Design the toothed wheel that pushes a roller chain along in the arm of a pallet fork. The chain passes over it in a straight line and doesn't wrap round it.

- Chain 10B: pitch 15.875 mm, rollers 10.16 mm, 9.65 mm between inner plates, plates 14.7 mm high. Its pitch line runs 48.2 mm above the wheel's axis.
- A gear drives the wheel. Its face is 14 mm from the chain's middle plane, and its 39.85 mm hub passes through the wheel.
- The gear has three 6.6 mm screw holes, equally spaced at 27.5 mm radius, and a 6 mm timing-pin hole at the same radius, opposite one of them. The screws come from the gear's side.
- The teeth must stand at a set angle to the timing pin: the middle of one tooth lies in line with the pin, as seen from the axis.
- Worst chain force: 6.5 kN.
- The chain leaves and re-enters the teeth as the fork moves. Dusty, lightly oiled; 1,440 a year.

A pitch line 48.2 mm from the axis gives 19 teeth. Because the chain runs straight, one tooth at a time takes the full 6.5 kN, where a wrapped sprocket would share it. The teeth therefore need a hard surface, while the threads should stay soft. C45 allows both: the wheel is turned, its teeth, threads and timing hole are milled in one set-up, and a ring coil hardens only the rim, to 50 HRC.

The rim is 9.1 mm wide, with 1 mm of relief on each side over the outer 4 mm, which leads a tooth in between the plates. A 70 mm hub fills the space to the gear's face. It leaves 4.5 mm of steel outside the M6 threads and stays about 6 mm below the chain's plates.

The 40 mm bore centres on the gear's hub. The screws clamp the wheel and the 6 mm pin sets its angle. The pin also carries load: 6.5 kN at 48.2 mm is 313 N m, while three M6 screws of class 12.9, at 17 kN each and a friction of 0.15, hold about 210 N m. Even with no help from the screws the pin would bear 11.4 kN, and a 6 mm slotted spring pin to ISO 8752 takes 13 kN in single shear. A weaker pin won't do.

The part in FreeCAD (millimetres):

```python
"""Base sprocket."""

import math
import FreeCAD as App
import Part
from FreeCAD import Vector

LEAD_IN = 0.5
GEAR_X = 14
GEAR_HUB_D = 40
CHAIN_10B = (15.875, 10.16, 9.65, 14.7, 1.7, 9.1)
SEAT_PLAY, TOOTH_TIP = 0.1, 3.5
SIDE_RELIEF, SIDE_RELIEF_H = 1, 4  # leads a tooth in between the plates
BASE_SPROCKET_TEETH = 19
SPROCKET_HUB_D, SPROCKET_SCREW_R, SPROCKET_SCREWS = 70, 27.5, 3
TIMING_PIN = 6


def pitch_radius(chain, teeth):
    return chain[0] / 2 / math.sin(math.pi / teeth)


def polar(radius, angle):
    return radius * math.cos(math.radians(angle)), radius * math.sin(math.radians(angle))


Z = Vector(0, 0, 1)


def holes(points, way, d, depth):
    return [Part.makeCylinder(d / 2, depth, Vector(*p), way) for p in points]


def turned(outside, inside):
    """Revolves an outer and an inner profile (radius, z), both rising, about z."""
    points = [Vector(r, 0, z) for r, z in outside + inside[::-1]]
    profile = Part.Face(Part.makePolygon(points + points[:1]))
    return profile.revolve(Vector(0, 0, 0), Z, 360)


def barrel(d, start, end, edge=LEAD_IN):
    return [(d / 2 - edge, start), (d / 2, start + edge), (d / 2, end - edge), (d / 2 - edge, end)]


def bore(d, start, end, edge=LEAD_IN):
    return [(d / 2 + edge, start), (d / 2, start + edge), (d / 2, end - edge), (d / 2 + edge, end)]


def roller_gap(chain, teeth):
    """Half the gap round a roller at the origin, open toward +x: the seat's radius, where it ends, and the top of the straight flank."""
    seat, lean = chain[1] / 2 + SEAT_PLAY, 18 + 180 / teeth
    end = Vector(*polar(seat, 90 + lean), 0)
    top = end + Vector(*polar((TOOTH_TIP + 0.5 - end.x) / math.cos(math.radians(lean)), lean), 0)
    return seat, (end.x, end.y), (top.x, top.y)


def gap_face(chain, teeth):
    seat, (ex, ey), (tx, ty) = roller_gap(chain, teeth)
    arc = Part.Arc(Vector(ex, ey, 0), Vector(-seat, 0, 0), Vector(ex, -ey, 0)).toShape()
    flanks = Part.makePolygon([Vector(ex, -ey, 0), Vector(tx, -ty, 0), Vector(tx, ty, 0), Vector(ex, ey, 0)])
    return Part.Face(Part.Wire([arc] + flanks.Edges))


def sprocket_teeth(chain, teeth):
    """The gaps about z = 0; one points along +x."""
    gap = gap_face(chain, teeth).extrude(Vector(0, 0, chain[5]))
    gap.translate(Vector(pitch_radius(chain, teeth), 0, -chain[5] / 2))
    return [gap.rotated(Vector(0, 0, 0), Z, 360 * k / teeth) for k in range(teeth)]


def sprocket_rim(chain, teeth):
    tip, half = round(pitch_radius(chain, teeth) + TOOTH_TIP, 1), chain[5] / 2
    return [(tip - SIDE_RELIEF_H, -half), (tip, SIDE_RELIEF - half), (tip, half - SIDE_RELIEF), (tip - SIDE_RELIEF_H, half)]


SPROCKET_HOLES = [polar(SPROCKET_SCREW_R, 360 * k / SPROCKET_SCREWS) for k in range(SPROCKET_SCREWS)]
TIMING_HOLE = (-SPROCKET_SCREW_R, 0)
BASE_SPROCKET_BLANK = sprocket_rim(CHAIN_10B, BASE_SPROCKET_TEETH) + [(SPROCKET_HUB_D / 2, CHAIN_10B[5] / 2)] + barrel(SPROCKET_HUB_D, 0, GEAR_X)[2:]

part = turned(BASE_SPROCKET_BLANK, bore(GEAR_HUB_D, -CHAIN_10B[5] / 2, GEAR_X))
part = part.cut(sprocket_teeth(CHAIN_10B, BASE_SPROCKET_TEETH))
part = part.cut(holes([(x, y, GEAR_X) for x, y in SPROCKET_HOLES], -Z, 6, 2 * GEAR_X))
part = part.cut(holes([(*TIMING_HOLE, GEAR_X)], -Z, TIMING_PIN, 2 * GEAR_X))

result = part
Part.show(result)
```
